Three of these planet gears share the output torque of a vehicle's wheel drive, so we need 9,000 a year.

Each turns on a fixed pin, 14.4 mm from the reducer's axis, between a 24-tooth sun on that axis and a fixed 72-tooth ring. Both have module 0.6 and a 20° pressure angle. The pin's hardened raceway measures 6.29 mm, and 16 loose needles of 1.5 x 11.8 mm run round it. Hardened washers, 12 mm across, stand on either side with 12.2 mm between them.

The pin carries 440 N at rated torque and 1,320 N at peak; half of that acts at each mesh. The gear turns at 562 rpm on its pin, in grease. Sun and ring are already thinned for most of the backlash, so add little. We can't grind tooth flanks.

An orbit of 14.4 mm and a 24-tooth sun leave 24 teeth for the planet.

The gear's own bore is the needles' outer raceway: 6.29 + 2·1.5 and 0.01 mm of play make 9.3 mm. A separate bearing ring would eat into the 1.8 mm that remains between this bore and the tooth roots. The bore must therefore be as hard as the teeth, so I choose 16MnCr5, turned, hobbed and case-hardened. Only the bore is ground afterwards.

The face is 12 mm wide, which leaves 0.1 mm of end play at each washer. Edges are broken by 0.3 mm, so 11.4 mm of tooth carries at full height. At peak, bending is 660/(11.4·0.6·0.337) = 290 MPa. The teeth are thinned by only 0.01 mm.

The model, in build123d:

```python
"""Output planet."""

import math
from build123d import *

EDGE = 0.3
NEEDLE_D = 1.5
MODULE = 0.6
PRESSURE_ANGLE = 20
SUN_TEETH = 24
BACKLASH = 0.02
OUTPUT_THINNING = 0.01
GEAR_D = MODULE * (SUN_TEETH + 2)
OUTPUT_FACE = 12
RACE_D = 6.3
PLANET_BORE = RACE_D + 2 * NEEDLE_D


def polar(radius, angle):
    return radius * math.cos(math.radians(angle)), radius * math.sin(math.radians(angle))


def turn(point, angle):
    return polar(math.hypot(*point), math.degrees(math.atan2(point[1], point[0])) + angle)


def half_section(outside, inside=None):
    """Half the section of a turned piece, from its outside and its bore."""
    inside = inside or [(0, outside[0][1]), (0, outside[-1][1])]
    with BuildSketch(Plane.XZ) as section:
        with BuildLine():
            Polyline([(d / 2, z) for d, z in outside + inside[::-1]], close=True)
        make_face()
    return section.sketch


def land(d, start, end, front=0.0, back=0.0):
    """One diameter of a turned outline with its chamfers; they are negative in a bore."""
    first = [(d - 2 * front, start), (d, start + abs(front))] if front else [(d, start)]
    return first + ([(d, end - abs(back)), (d - 2 * back, end)] if back else [(d, end)])


def tooth_flank(teeth, root, tip, thinning):
    """Points of one involute flank from root to tip, for a tooth on +x."""
    pitch, pressure = MODULE * teeth / 2, math.radians(PRESSURE_ANGLE)
    base = pitch * math.cos(pressure)
    half = (math.pi * MODULE / 2 - thinning) / (2 * pitch) + math.tan(pressure) - pressure
    radii = [root + (tip - root) * k / 6 for k in range(7)]
    rolls = [math.acos(min(base / r, 1)) for r in radii]
    return [polar(r, -math.degrees(half - math.tan(a) + a)) for r, a in zip(radii, rolls)]


def gear_outline(teeth, root, tip, thinning, z=0.0, phase=0.0):
    rising = tooth_flank(teeth, root, tip, thinning)
    falling = [(x, -y) for x, y in rising[::-1]]
    with BuildLine() as tooth:
        Spline(rising)
        ThreePointArc(rising[-1], (tip, 0), falling[0])
        Spline(falling)
        ThreePointArc(falling[-1], polar(root, 180 / teeth), turn(rising[0], 360 / teeth))
    return Pos(0, 0, z) * Face(Wire([Rot(0, 0, phase + k * 360 / teeth) * edge for k in range(teeth) for edge in tooth.edges()]))


def pinion_outline(z=0.0, thinning=BACKLASH):
    """Suns and planets have the same teeth."""
    return gear_outline(SUN_TEETH, GEAR_D / 2 - 2.25 * MODULE, GEAR_D / 2, thinning, z)


def ring_outlines(bore, outside, width):
    """A ring with all its edges broken."""
    return land(outside, 0, width, EDGE, EDGE), land(bore, 0, width, -EDGE, -EDGE)


face = OUTPUT_FACE
thinning = OUTPUT_THINNING

with BuildPart() as gear:
    revolve(half_section(*ring_outlines(PLANET_BORE, GEAR_D, face)), Axis.Z)
    extrude(pinion_outline(0, thinning), face, dir=(0, 0, 1), mode=Mode.INTERSECT)

result = gear.part
```
